A wing servo's gears, motor and angle sensor all locate on this part, clamped between two shells. We need 3,000 a year. Datum: centre of the lower joint face, x towards the output, z up, in mm.

- Outline 30 x 10; upper joint at z 9.1. M1.6 clamping screws pass at x ±13.4, y ±3.4; 2 x 5 dowels sit at x ±13.5 below and x -13.5 above.
- Motor, 10 diameter: axis x -6.75, face z 5.7, boss 3.47, M1.4 screws at y ±3.
- Gear pins: 0.99 at x -2.55 from z 5.7; 1.19 at x 2.7 from z 4.1. Lowest wheels: 6.57 diameter from z 6.9 on the first; 8.36 from z 7.5 on the second.
- Output, x 8.4: bearing 2 x 6 x 2.3 from z 4.9, 116 N, or up to 290 N against a stop. A 1.6 wide rib, radius 3.6, z 7.6 to 10.9, must stop at ±65° under 1.02 N m.
- Sensor face z 4.1, boss 4.77, M1.6 screws at x 4.2, y ±2.2.
- Upper shell centres by a 9.0 bore on the output axis.
- Circuit board hangs below, back face y -1.45, M1.6 screw at x 0.8, z -2.

Everything here hangs on one deck, so the part is milled from 6061-T6 from both sides, with the gears' seats above and the motor's and sensor's below.

The deck has two levels: z 6.8 over the motor and under the first wheel, and z 7.4 under the second. That leaves 1.1 mm over the motor. The pins press right through in holes 0.01 mm under their size, 1.1 mm deep for the thin pin and 3.3 mm for the thicker one. The bearing's seat is 5.99 mm with a 0.8 mm ledge beneath.

Two posts of an 8.97 mm ring rise 1.6 mm above the upper joint. Their outsides centre the upper shell, and their ends, with the pocket below them, stop the rib. The contact is about 0.52 x 3.1 mm at 3.25 mm radius, so 1.02 N m gives 314 N and 195 MPa, within the alloy's yield.

A post of 2.5 x 3.1 mm, 3.6 mm long, hangs from the underside, tapped M1.6 for the board.

The part in CadQuery (millimetres):

```python
"""Middle case. It is built with its lower joint face at z = 0; the heights among the constants count from the servo case's underside, 18.7 below that."""

import math
import cadquery as cq

CASE_L = 30
CASE_W = 10
CORNER_R = 1.5
LOW_SEAM, HIGH_SEAM = 18.7, 27.8
LEAD_IN, SEAT_LEAD, FINE_LEAD = 0.3, 0.2, 0.1  # lead-ins: the usual one, where the wall or the seat is short, and at the bearing's seat
WINDOW_W = 3.2
WINDOW_HEAD = 24.4
SCREW_X, SCREW_Y = 13.4, 3.4
OUTPUT_X = 8.4
STOP_ANGLE = 65
PIN_PITCH = 5.25
MESH_CENTRES = [4.2, PIN_PITCH, PIN_PITCH, PIN_PITCH, 5.7]
MESH_WIDTH = [0.4, 0.5, 0.8, 1.5, 3.2]
PIN_B_X = OUTPUT_X - MESH_CENTRES[4]
PIN_A_X = PIN_B_X - PIN_PITCH
MOTOR_X = PIN_A_X - MESH_CENTRES[0]
DECK = 25.5  # floor of the gear room under the first wheel
PROUD = 0.1
WHEEL_GAP = 0.2
WHEEL_Z = [DECK + PROUD + sum(MESH_WIDTH[:k]) + k * WHEEL_GAP for k in range(5)]  # underside of each wheel
HIGH_DECK = WHEEL_Z[1] - PROUD  # floor under the second wheel
PLAY = 0.03
LOWER_OUTSIDE, LOWER_WIDTH, LOWER_OUTER_LAND = 6, 2.3, 4.8
LOWER_SEAT = LOWER_OUTSIDE - 0.01
LOWER_TOP = HIGH_DECK - 2 * PROUD
LOWER_Z = LOWER_TOP - LOWER_WIDTH
POT_Z = LOWER_Z - 0.8  # the deck's underside, which carries the potentiometer
STOP_W = 1.6
STOP_R = 3.6
PIN_X = {"A": PIN_A_X, "B": PIN_B_X}
PIN_BORE = {"A": 1, "B": 1.2}
PIN_PLAY, PIN_GRIP = 0.01, 0.01
PIN_D = {p: d - PIN_PLAY for p, d in PIN_BORE.items()}
PIN_SEAT = {p: d - PIN_GRIP for p, d in PIN_D.items()}
PIN_DECK, PIN_Z = {"A": DECK, "B": HIGH_DECK}, {"A": WINDOW_HEAD, "B": POT_Z}  # each goes right through the deck
GEAR_ROOM_W = 8.7
WELL_D = 7
OUTPUT_ROOM_D = 9
NECK_ROOM_D = LOWER_SEAT + 2 * FINE_LEAD
SWING_R, SWING_CORNER_R = STOP_R + 0.2, 1.25  # the stop rib's pocket
PILOT_D, PILOT_TOP = OUTPUT_ROOM_D - PLAY, WHEEL_Z[4] - WHEEL_GAP  # two posts of this ring stop the output and centre the top case
BAY_X1 = 11.9
BAY_W = 8.6
BAY_R = 2.1
POT_BAY_X0 = PIN_B_X - 0.65  # leaves the broach a way out under pin B
POT_BAY_X, POT_BAY_L = (POT_BAY_X0 + BAY_X1) / 2, BAY_X1 - POT_BAY_X0
DOWEL_D, DOWEL_L, DOWEL_X = 2, 5, 13.5  # each is captive between blind holes
DOWEL_DRILL, DOWEL_DRILL_DEPTH = 1.8, 3.4
DOWEL_DEPTH = DOWEL_L / 2  # reamed, for a press fit
CASE_THREAD = 1.6
CASE_CLEAR = 1.7
MOTOR_BORE = 10.1
MOTOR_BOSS = 3.5
MOTOR_HOLES = 6
MOTOR_CLEAR = 1.5
POT_BOSS = LOWER_OUTER_LAND
POT_SCREW_X, POT_SCREW_Y = 4.2, 2.2
BOARD_T = 0.8
BOARD_Y = -1.85
BOARD_BACK = BOARD_Y + BOARD_T / 2
POST_W, POST_T, POST_H = 2.5, 3.1, 3.6
POST_X, POST_Y = POT_BAY_X0 - POST_W / 2, BOARD_BACK + POST_T / 2
BOARD_SCREW_Z = LOW_SEAM - 2
CORNERS = [(sx * SCREW_X, sy * SCREW_Y) for sx, sy in ((-1, -1), (1, -1), (1, 1), (-1, 1))]
MOTOR_SCREWS = [(MOTOR_X, side * MOTOR_HOLES / 2) for side in (-1, 1)]
POT_SCREWS = [(POT_SCREW_X, side * POT_SCREW_Y) for side in (-1, 1)]


def level(z, x=0, y=0):
    return cq.Workplane("XY", origin=(x, y, z))


def point_length(d, angle=140):
    return d / 2 / math.tan(math.radians(angle / 2))


def turned(points):
    """A solid of revolution about z, from its half section."""
    return cq.Workplane("XZ").polyline(points).close().revolve(360, (0, 0, 0), (0, 1, 0))


def seat(d, depth, lead=SEAT_LEAD):
    """A flat-bottomed seat with its lead-in, down from z = 0."""
    return turned([(0, 0), (0, -depth), (d / 2, -depth), (d / 2, -lead), (d / 2 + lead, 0)])


def stepped_hole(d, depth, drill, drill_depth, lead, point=140):
    """A reamed, broached or tapped blind hole, with the drilled hole that runs on under it."""
    return turned([(0, 0), (0, -drill_depth - point_length(drill, point)), (drill / 2, -drill_depth), (drill / 2, -depth), (d / 2, -depth), (d / 2, -lead), (d / 2 + lead, 0)])


def gear_room(z, height):
    length = PIN_B_X - MOTOR_X + GEAR_ROOM_W
    return level(z, (MOTOR_X + PIN_B_X) / 2).slot2D(length, GEAR_ROOM_W).extrude(height)


def bay(x, length, height):
    return level(0, x).rect(length, BAY_W).extrude(height).edges("|Z").fillet(BAY_R)


def motor_bore(height):
    """The motor's bore with both windows, which take off the feather edges where it breaks out."""
    windows = level(0, MOTOR_X).rect(WINDOW_W, CASE_W + 2).extrude(height)
    return level(0, MOTOR_X).circle(MOTOR_BORE / 2).extrude(height).union(windows)


def stop_face(along, side, off=0):
    """A point, from the output's axis, on the face that the stop rib meets at one end of its swing."""
    a, across = math.radians(STOP_ANGLE), STOP_W / 2 - off
    return along * math.cos(a) - across * math.sin(a), side * (along * math.sin(a) + across * math.cos(a))


def stop_sector(z, height):
    """The room between the two stop faces."""
    points = [stop_face(along, side) for along, side in ((0, -1), (2 * PILOT_D, -1), (2 * PILOT_D, 1), (0, 1))]
    return level(z, OUTPUT_X).polyline(points).close().extrude(height)


def swing_pocket(z, height):
    """The stop rib's swing, with the corners run on past its tip."""
    pocket = level(z, OUTPUT_X).circle(SWING_R).extrude(height).intersect(stop_sector(z, height))
    for side in (-1, 1):
        corner = (
            level(z, OUTPUT_X)
            .center(*stop_face(STOP_R - 1, side, SWING_CORNER_R))
            .slot2D(2 + 2 * SWING_CORNER_R, 2 * SWING_CORNER_R, side * STOP_ANGLE)
            .extrude(height)
        )
        pocket = pocket.union(corner)
    return pocket


base, high = LOW_SEAM, HIGH_SEAM - LOW_SEAM

case = level(0).rect(CASE_L, CASE_W).extrude(high).edges("|Z").fillet(CORNER_R)
pilot = level(high, OUTPUT_X).circle(PILOT_D / 2).extrude(PILOT_TOP - HIGH_SEAM).faces(">Z").edges().chamfer(LEAD_IN)
# carries the board
post = level(0, POST_X, POST_Y).rect(POST_W, POST_T).extrude(-POST_H).faces("<Z").edges().chamfer(LEAD_IN)
case = case.union(pilot).union(post)
case = (
    case.copyWorkplane(cq.Workplane("XZ", origin=(0, -CASE_W / 2, 0)))
    .pushPoints([(POST_X, BOARD_SCREW_Z - base)])
    .hole(CASE_THREAD)  # tapped M1.6
)

case = case.cut(gear_room(HIGH_DECK - base, PILOT_TOP - HIGH_DECK))
case = case.cut(swing_pocket(HIGH_DECK - base, PILOT_TOP - HIGH_DECK))
# for the motor's pinion and screws, and the first wheel
case = case.cut(level(DECK - base, MOTOR_X).circle(GEAR_ROOM_W / 2).extrude(HIGH_DECK - DECK))
case = case.cut(level(DECK - base, PIN_A_X).circle(WELL_D / 2).extrude(HIGH_DECK - DECK))
case = case.cut(stop_sector(high, PILOT_TOP - HIGH_SEAM))  # between the two stop posts
case = case.cut(motor_bore(WINDOW_HEAD - base))
case = case.cut(bay(POT_BAY_X, POT_BAY_L, POT_Z - base))

case = case.cut(level(LOWER_TOP - base, OUTPUT_X).circle(NECK_ROOM_D / 2).extrude(PILOT_TOP - LOWER_TOP))
case = case.cut(seat(LOWER_SEAT, LOWER_WIDTH, FINE_LEAD).translate((OUTPUT_X, 0, LOWER_TOP - base)))
for p in "AB":
    case = case.cut(seat(PIN_SEAT[p], PIN_DECK[p] - PIN_Z[p]).translate((PIN_X[p], 0, PIN_DECK[p] - base)))

dowel_hole = stepped_hole(DOWEL_D, DOWEL_DEPTH, DOWEL_DRILL, DOWEL_DRILL_DEPTH, SEAT_LEAD)
case = case.cut(dowel_hole.translate((-DOWEL_X, 0, high)))
for x in (-DOWEL_X, DOWEL_X):
    case = case.cut(dowel_hole.rotate((0, 0, 0), (1, 0, 0), 180).translate((x, 0, 0)))

case = (
    case.copyWorkplane(level(PILOT_TOP - base))
    .pushPoints([(OUTPUT_X, 0)])
    .hole(POT_BOSS)
    .pushPoints([(MOTOR_X, 0)])
    .hole(MOTOR_BOSS)
    .pushPoints(MOTOR_SCREWS)
    .hole(MOTOR_CLEAR)
    .pushPoints(POT_SCREWS)
    .hole(CASE_THREAD)  # tapped M1.6
    .pushPoints(CORNERS)
    .hole(CASE_CLEAR)
)

result = case
```
